- Outer shell of a toy dog's left hind leg, between hip cap and paw. It also holds the paw on.
- Datum: the axis of the paw's eyes, at the leg's middle plane; x to the tail, y up, z outward.
- Paw: two cheeks with 5.5 mm eyes. Their far faces lie at z = 7.3 and z = -5.1. A child's 90 N pull along the leg comes through both.
- Inner shell: screw tubes for 2.6 mm screws end at z = -5.1, at (0, 0) and (-6, 13). A 2 mm locating hole is at (-19, -6). The joint between the shells slopes by 0.06.
- The leg is 45 mm wide at the datum, 38 mm at the hip cap and about 40 mm at the paw.
- The cap's edge passes (-5, 20), falling 3 degrees to the tail; the paw's passes (0.5, -20.5), rising 10 degrees.
- Room: to z = 20.
- 100,000 a year.

The cover is a shell with 2 mm walls, moulded in ABS and drawn outward from the sloping joint. It bulges to nearly z = 16.

The pull decides the inside. A 5.2 mm post runs through both eyes of the paw. Held by the outer wall alone, it would see about 60 MPa at its root under 90 N, more than ABS bears. So it reaches across to z = -5.1, where a screw from the inner shell ties its end. A second post does the same at (-6, 13). Both have cored pilot holes 16 mm deep, which also keep them from being thick lumps.

A 1.3 mm rib crosses the lower post and stops 0.05 mm short of the outer cheek. The paw can't rattle outward, and the inner shell's tube stops it the other way.

One pin at the front edge enters the inner shell's hole and keeps the joint line flush. The top and bottom edges are plain cuts with draft that meet the cap and the paw.

CAD program (CadQuery, mm):

```python
"""Left shank cover. The brief's datum, the axis of the paw's eyes, lies at x = 78, y = 34 here; z is the same."""

import math
import cadquery as cq

WALL = 2.0
RIB = 1.3
DRAFT = 0.6
FAR = 60
SLOPE = math.tan(math.radians(DRAFT))
PILOT, BOSS = 2.1, 5.2
PIN = 2.0
PIN_POST = 3.9

# the lobe that shapes the leg
LOBE = (73.5, 30)
LENGTH = (22.5, 54)
HEIGHT = 23.5
WIDTH = 15.5
TILT = 88
FULL = (2.3, 4.3, 2.45)
TAPER = (-0.32, -0.1)

SPLAY = 0.06
ANKLE = (78.5, 13.5, 100)
WHEEL = (79, 11)
SCREWS = ((78, 34), (72, 47))
PIN_AT = (59, 28)
CAP_SEAM = (73, 54, 87)
CHEEK = 6.2


def polar(radius, angle, about=(0, 0)):
    return about[0] + radius * math.cos(math.radians(angle)), about[1] + radius * math.sin(math.radians(angle))


def post(at, d, tip, root):
    """A boss or a cored hole along z: d across at its tip, with draft toward its root."""
    height = abs(root - tip)
    return cq.Solid.makeCone(d / 2, d / 2 + height * SLOPE, height, cq.Vector(*at, tip), cq.Vector(0, 0, root - tip))


def funnel(at, d, z, way, depth=0.4):
    """The lead-in of a hole whose mouth at z looks that way."""
    return cq.Solid.makeCone(d / 2 - 0.1, d / 2 + depth, depth + 0.1, cq.Vector(*at, z - way * (depth + 0.1)), cq.Vector(0, 0, way))


def rib(at, angle, length, thick, tip, root):
    """A rib centred on a place: so thick at its tip, with draft toward its root."""
    grow = 2 * abs(root - tip) * SLOPE
    return (
        cq.Workplane(cq.Plane((*at, tip), (*polar(1, angle), 0), (0, 0, 1)))
        .rect(length, thick)
        .workplane(offset=root - tip)
        .rect(length + grow, thick + grow)
        .loft(ruled=True)
    )


def gauge(x, y, z):
    """Under 1 inside the lobe, over 1 outside."""
    c, s = polar(1, TILT)
    u, v = (x - LOBE[0]) * c + (y - LOBE[1]) * s, ((y - LOBE[1]) * c - (x - LOBE[0]) * s) / HEIGHT
    run, along, across = 2 * u / sum(LENGTH), FULL[u > 0], FULL[2]
    w = z / WIDTH / math.exp(TAPER[1] * run)
    girth = (abs(v / math.exp(TAPER[0] * run)) ** across + abs(w) ** across) ** (1 / across)
    return max(0.01, (abs(u / LENGTH[u > 0]) ** along + girth ** along) ** (1 / along))


def on_skin(origin, way, blend=60):
    """Where a ray from inside meets the lobe, and the normal there."""
    def level(x, y, z):
        return gauge(x, y, z) ** -blend
    ox, oy, oz = origin.toTuple()
    dx, dy, dz = way.normalized().toTuple()
    near, far = 0, 2 * FAR
    while far - near > 1e-5:
        t = (near + far) / 2
        x, y, z = ox + t * dx, oy + t * dy, oz + t * dz
        near, far = (t, far) if level(x, y, z) > 1 else (near, t)
    slope = [level(x - i, y - j, z - k) - level(x + i, y + j, z + k) for i, j, k in ((0.1, 0, 0), (0, 0.1, 0), (0, 0, 0.1))]
    return cq.Vector(x, y, z), cq.Vector(*slope).normalized()


def point_wire(at):
    """A wire shrunk to a point, taken from the tip of a cone, to close a loft."""
    cone = cq.Workplane(obj=cq.Solid.makeCone(1, 0, 1, at - cq.Vector(0, 0, 1), cq.Vector(0, 0, 1)))
    outline = cone.faces("%CONE").val().outerWire()
    tip = max(outline, key=lambda edge: min(v.Z for v in edge.Vertices()))
    return cq.Wire.assembleEdges([tip])


def contour(rise, inset=0.0):
    """A ring round the lobe, inset under its surface: its outline at a rise of 0, its top at 90.
    SPLAY slopes the outline's plane."""
    origin = cq.Vector(*polar((LENGTH[1] - LENGTH[0]) / 2, TILT, LOBE), 0)
    c, s = polar(1, TILT)
    x_dir = cq.Vector(c, s, 0)
    axes = [on_skin(origin, way)[0] - origin for way in (x_dir, cq.Vector(-s, c, 0), cq.Vector(0, 0, WIDTH))]
    spokes, (flat, up) = 48, polar(1, rise)

    def point(turn):
        c, s = polar(flat, turn)
        at, normal = on_skin(origin, axes[0] * c + axes[1] * s + axes[2] * up)
        sideways = cq.Vector(normal.x, normal.y, 0)
        at = at - (normal if rise else sideways) * inset
        if rise:
            at = at - sideways * (abs(at.z) * SLOPE)  # draft from the seam
        return at - cq.Vector(0, 0, SPLAY * (at - cq.Vector(*LOBE, 0)).dot(x_dir))

    if rise == 90:
        return point_wire(point(0))
    points = [point(360 * i / spokes) for i in range(spokes)]
    edge = cq.Edge.makeSpline(points, periodic=True, parameters=[float(i) for i in range(spokes + 1)])
    return cq.Wire.assembleEdges([edge])


def skin(inset=0.0):
    """The half of the lobe over its outline, lofted ring by ring."""
    rings = 24
    return cq.Workplane(obj=cq.Solid.makeLoft([contour(90 * k / rings, inset) for k in range(rings + 1)]))


def beyond(joint, way):
    """All that lies over (+1) or under (-1) a joint (x, y, direction) across a half shell, with draft."""
    x, y, angle = joint
    return (
        cq.Workplane("XY")
        .box(2 * FAR, 2 * FAR, 2 * FAR)
        .translate((0, way * FAR, 0))
        .rotate((0, 0, 0), (1, 0, 0), way * DRAFT)
        .rotate((0, 0, 0), (0, 0, 1), angle - 90)
        .translate((x, y, 0))
    )


def seam_z(at):
    """How far the sloping seam lies out at that place."""
    along = polar(1, TILT)
    return -SPLAY * ((at[0] - LOBE[0]) * along[0] + (at[1] - LOBE[1]) * along[1])


# Where the inner shell's tubes meet the outer shell's posts
meet = seam_z(WHEEL) - CHEEK - 0.05
pin_z = seam_z(PIN_AT)

# the hollow, less the posts and the rib that stand in it
hollow = skin(WALL)
for at in SCREWS:
    hollow = hollow.cut(post(at, BOSS, meet, FAR))
hollow = hollow.cut(rib(SCREWS[0], TILT + 90, 8, RIB, seam_z(WHEEL) + CHEEK + 0.05, FAR))
hollow = hollow.cut(post(PIN_AT, PIN_POST, pin_z + 0.15, FAR))

cover = skin().cut(hollow).cut(beyond(ANKLE, -1))

# Two posts reach to the inner shell, the lower one through the paw's eyes
for at in SCREWS:
    cover = cover.union(post(at, BOSS, meet, 3))

# a locating pin with a pointed tip
d, lead = PIN - 0.05, 0.4
tip = pin_z - 3 + lead
pin = cq.Workplane(obj=post(PIN_AT, d, tip, pin_z + 1)).union(
    cq.Solid.makeCone(d / 2, d / 2 - 0.75 * lead, lead, cq.Vector(*PIN_AT, tip), cq.Vector(0, 0, -1))
)
cover = cover.union(pin)

# the cored holes that the tapping screws cut their thread in
depth = 16
for at in SCREWS:
    cover = cover.cut(post(at, PILOT - 2 * depth * SLOPE, meet + depth, meet))
    cover = cover.cut(funnel(at, PILOT, meet, -1, 0.3))

result = cover.cut(beyond(CAP_SEAM, 1))
```
